- Covers a screw head on the outside of a pool cleaner, so that it neither scratches hands nor collects dirt.
- The head is a pan head, 6.65 mm across and 2.9 mm high, on a flat seat 13.4 mm across.
- It is pushed on by thumb and must come off again for service, with a fingernail or a blade.
- No load except handling; it must stay on in moving water.
- Chlorinated water and sun.
- Two per cleaner, 40,000 a year.

With only the head to hold on to, the cap has to grip by stretch, so I choose a soft TPE. A rigid cap would need much closer tolerances to grip.

The bore is 6.15 mm on a 6.65 mm head, a stretch of 8%. That holds by friction and still peels off. The pocket is 3.1 mm deep, 0.2 mm more than the head, so the rim reaches the seat before the roof touches the screw.

Outside, the cap is 12 mm across, which leaves 0.7 mm of the flat seat all round for a fingernail. It is 4.4 mm high, with a bevelled top edge that a hand slides over. The roof is 1.3 mm thick.

The shape is a plain turned form that opens downward, so the mould parts at the rim and needs no slides.

The part in CadQuery (millimetres):

```python
"""Screw cap. A soft cap, stretched over the head of a 3.5 screw."""

import cadquery as cq

MEDIUM = 3.5

grip = 1.9 * MEDIUM / 2 - 0.25
cap = (
    cq.Workplane("XZ")
    .polyline([(grip, 0), (6, 0), (5.8, 3), (4.8, 4.1), (0, 4.4), (0, 3.1), (grip - 0.4, 3.1), (grip, 2.7)])
    .close()
    .revolve(360, (0, 0, 0), (0, 1, 0))
)

result = cap
```
